- Left leg of a wheeled patient lift; it carries a front castor and swings to widen the base. 2,400 a year.
- Datum: the vertical pivot axis at the leg's mid-height, 82 mm above the floor. The leg must pass under beds with 130 mm clear.
- Pivot: 20 mm pin in two bushes of 23 mm outside diameter. Their 30 mm flanges have outer faces 32 mm above and below the datum. A 30 mm seat of the base lies over the upper face, and a 28 mm collar under the lower one.
- A cast plug, 33.4 wide x 53.4 high, fills the leg from 20 behind to 100 ahead of the pivot. An M6 screw enters from below at 86.
- The castor's axis lies 853 ahead and 168 inward. Its cast nose continues the leg's line and has a plug of the same section. The joint face crosses mid-height 100 behind the castor, slanting 27° forward toward the top. M6 screws enter from below 136 and 161 behind the castor.
- Load: up to 1,100 N upward at the castor, with all the patient's weight on one side.

The castor's 1,100 N at 853 mm bends the leg with about 940 N m at the pivot. That calls for height rather than width, and the bed allows 48 mm above mid-height. I use a 6061 extrusion 66 high and 40 wide. Its crowns are 6 mm thick, where bending works, and its sides 3 mm. The modulus of about 12.8 cm³ gives 73 MPa in the plain section, against a yield of 240.

One bend of 16.5° at 285 mm puts the castor in its place: 285 + 592 cos 16.5° = 853 ahead, 592 sin 16.5° = 168 inward. The extrusion is bent soft, on a 300 mm radius, and aged afterwards.

The leg is taller than the 64 mm over the bush flanges. Spot faces of 32 mm diameter, 2.5 deep, therefore let the flanges, the seat and the collar in. The 23.1 mm bore clears the bushes, which the plug holds. The front end is cut to the nose's 27° slant, and the three screw holes go through the lower crown only.

The part in build123d (millimetres):

```python
"""Left leg."""

import functools
import math
from build123d import *

SIDES = (-1, 1)  # right, left
CLEAR = {3: 3.4, 4: 4.5, 5: 5.5, 6: 6.6, 8: 9}
SECTION_H = 66
LEG_W = 40
CROWN_R, SHOULDER_R = 60, 9
SIDE_WALL, CROWN_WALL, BORE_R = 3, 6, 8
BORE_H = SECTION_H - 2 * CROWN_WALL
LEG_CRANK = 16.5
LEG_BEND_R = 300
LEG_TAIL, LEG_FIRST, LEG_SECOND = 20, 285, 592
TIP_SEAM = 100
TIP_MITRE = 27
TIP_SCREWS = (136, 161)
LEG_BUSH = (20, 23, 21.5, 30, 1.5)
LEG_SEAT, LEG_SEAT_D = 30.5, 32  # spot faces for the bushes' flanges
ROOT_SCREW = 86
sin, cos, tan = (lambda a, f=f: f(math.radians(a)) for f in (math.sin, math.cos, math.tan))


def rounded(corners):
    """A face from its corners (x, y) or (x, y, radius)."""
    points, edges = [Vector(c[0], c[1]) for c in corners], []
    ends = []
    for k, corner in enumerate(corners):
        p, radius = points[k], corner[2] if len(corner) > 2 else 0
        u, v = (points[k - 1] - p).normalized(), (points[(k + 1) % len(points)] - p).normalized()
        half = u.get_angle(v) / 2
        reach = radius / tan(half)
        ends.append((p + u * reach, p + (u + v).normalized() * (radius / sin(half) - radius) if radius else None, p + v * reach))
    for (start, middle, end), following in zip(ends, ends[1:] + ends[:1]):
        if middle is not None:
            edges.append(Edge.make_three_point_arc(start, middle, end))
        if (following[0] - end).length > 1e-5:
            edges.append(Edge.make_line(end, following[0]))
    face = Face(Wire(edges))
    return face if face.normal_at().Z > 0 else -face


def prism(corners, z0, z1, plane=Plane.XY):
    return Solid.extrude(plane.offset(z0) * rounded(corners), plane.z_dir * (z1 - z0))


def rod(at, way, d, length, draft=0):
    """A cylinder, or with draft a cone that narrows from its start."""
    plane = Plane(at, z_dir=way)
    return Solid.make_cone(d / 2, d / 2 - length * tan(draft), length, plane) if draft else Solid.make_cylinder(d / 2, length, plane)


def hole(at, way, d, depth, sink=0):
    """Cuts a hole, with a 90 degree countersink of that diameter."""
    add(rod(Vector(at) - Vector(way) * 0.5, way, d, depth + 0.5), mode=Mode.SUBTRACT)
    if sink:
        add(rod(Vector(at) - Vector(way) * 0.5, way, sink + 1, (sink + 1 - d) / 2, 45), mode=Mode.SUBTRACT)


def on(place, x, y, z):
    """A point of that frame, in the leg's coordinates."""
    return (place * Pos(x, y, z)).position


@functools.cache
def crowned(width, grow=0):
    """The extrusions' outline: x across, y along its depth."""
    with BuildSketch() as outline:
        Rectangle(width + 2 * grow, 2 * SECTION_H)
        for way in SIDES:
            with Locations((0, way * (SECTION_H / 2 - CROWN_R))):
                Circle(CROWN_R + grow, mode=Mode.INTERSECT)
        fillet([v for v in outline.vertices() if abs(abs(v.X) - width / 2 - grow) < 0.01], SHOULDER_R + grow)
    return outline.sketch.face()


@functools.cache
def extrusion(width, wall=SIDE_WALL, radius=BORE_R, belly=CROWN_WALL):
    """Belly and radius are those of its -y side."""
    half, low = width / 2 - wall, belly - SECTION_H / 2
    return Face(crowned(width).outer_wire(), [rounded([(-half, low, radius), (half, low, radius), (half, BORE_H / 2, BORE_R), (-half, BORE_H / 2, BORE_R)]).outer_wire()])


def bent_path(points):
    """The centre line of a bent piece from its corners (x, y, z) or (x, y, z, radius)."""
    corners, edges = [Vector(p[:3]) for p in points], []
    last = corners[0]
    for before, p, after, point in zip(corners, corners[1:], corners[2:], points[1:]):
        u, v = (before - p).normalized(), (after - p).normalized()
        half, radius = u.get_angle(v) / 2, point[3]
        start, end = p + u * (radius / tan(half)), p + v * (radius / tan(half))
        if (start - last).length > 1e-4:
            edges.append(Edge.make_line(last, start))
        edges.append(Edge.make_three_point_arc(start, p + (u + v).normalized() * (radius / sin(half) - radius), end))
        last = end
    return Wire([*edges, Edge.make_line(last, corners[-1])])


Z = Vector(0, 0, 1)
LEG_TIP = {side: Pos(LEG_FIRST, 0, 0) * Rot(0, 0, -side * LEG_CRANK) * Pos(LEG_SECOND, 0, 0) for side in SIDES}
LEG_END = LEG_SECOND - TIP_SEAM + SECTION_H / 2 * tan(TIP_MITRE)


def leg_path(side, extra=0):
    return [(-LEG_TAIL, 0, 0), (LEG_FIRST, 0, 0, LEG_BEND_R), tuple(on(LEG_TIP[side], LEG_END + extra - LEG_SECOND, 0, 0))]


def make_right_leg():
    with BuildPart() as leg:
        sweep(Plane.YZ.offset(-LEG_TAIL) * extrusion(LEG_W), bent_path(leg_path(-1, 1)))
        add(LEG_TIP[-1] * prism([(-TIP_SEAM - 40 * tan(TIP_MITRE), -40), (0, -40), (0, 40), (-TIP_SEAM + 40 * tan(TIP_MITRE), 40)], -LEG_W, LEG_W, Plane.XZ), mode=Mode.SUBTRACT)
        for way in SIDES:
            hole((0, 0, way * SECTION_H / 2), Z * -way, LEG_SEAT_D, SECTION_H / 2 - LEG_SEAT)
        hole((0, 0, SECTION_H / 2), -Z, LEG_BUSH[1] + 0.1, SECTION_H + 1)
        for at in [Vector(ROOT_SCREW, 0, -SECTION_H / 2), *(on(LEG_TIP[-1], -x, 0, -SECTION_H / 2) for x in TIP_SCREWS)]:
            hole(at, Z, CLEAR[6], CROWN_WALL + 1)
    return leg.part


with BuildPart() as leg:
    add(mirror(make_right_leg(), Plane.XZ, mode=Mode.PRIVATE))

result = leg.part
```
